Each of a boat's two steerable propulsion pods hangs on a vertical stainless shaft, ground to 42 mm, which turns ±90° at 20°/s. Design the bearing for either end of the shaft's tube. From the tube's end face, the housing is bored 52 mm, 52 mm deep. The bearing must also hold a standard 42 x 55 x 7 mm shaft seal against the sea. At the lower end, the pod's flange turns 18 mm from the face; at the upper end, a steering wheel rests on the bearing and carries the pod's weight of about 250 N. Propeller thrust puts up to 1.4 kN sideways on the lower bearing. Salt water reaches it, and nobody greases it. Twenty a year.

Slow swinging in sea water without grease calls for a plastic plain bearing. Acetal swells little, runs well on ground stainless steel and turns cleanly, and a bar lathe suits twenty pieces.

The sleeve is 50 mm long. Under 1.4 kN it bears 1,400 / (42 x 50) = 0.7 MPa, which is light. Its outside is 0.08 mm over the housing's bore for a press fit. The bore is 42.3 mm, so that it still runs free after the press fit and swelling have closed it a little.

A flange of 64 mm stands 17 mm out of the housing. It holds the seal in a 55 mm pocket, so bearing and seal share one centre. At the lower end this leaves 1 mm to the pod's flange.

At the upper end the flange is also the thrust face: 250 N on a ring of 56 to 63 mm is 0.4 MPa. One shape therefore serves both ends.

The part in CadQuery (millimetres):

```python
"""Stock bush."""

import cadquery as cq

STOCK_D = 42
STOCK_BUSH_D, STOCK_BUSH_L, STOCK_BUSH_FLANGE, SEAL, SEAL_Z = 52, 50, 17, (STOCK_D, 55, 7), 4.5
BUSH_PRESS = 0.08

bore, seat, rim, seal = STOCK_D / 2 + 0.15, (STOCK_BUSH_D + BUSH_PRESS) / 2, 32, SEAL[1] / 2

# A round piece from its half section, (radius, z).
result = (
    cq.Workplane("XZ")
    .polyline([
        (bore + 1, -STOCK_BUSH_L), (seat - 1, -STOCK_BUSH_L), (seat, 1 - STOCK_BUSH_L), (seat, 0), (rim, 0),
        (rim, STOCK_BUSH_FLANGE - 0.5), (rim - 0.5, STOCK_BUSH_FLANGE),
        (seal + 0.5, STOCK_BUSH_FLANGE), (seal, STOCK_BUSH_FLANGE - 0.5), (seal, SEAL_Z), (bore, SEAL_Z),
        (bore, 1 - STOCK_BUSH_L),
    ])
    .close()
    .revolve(360, (0, 0, 0), (0, 1, 0))
)
```
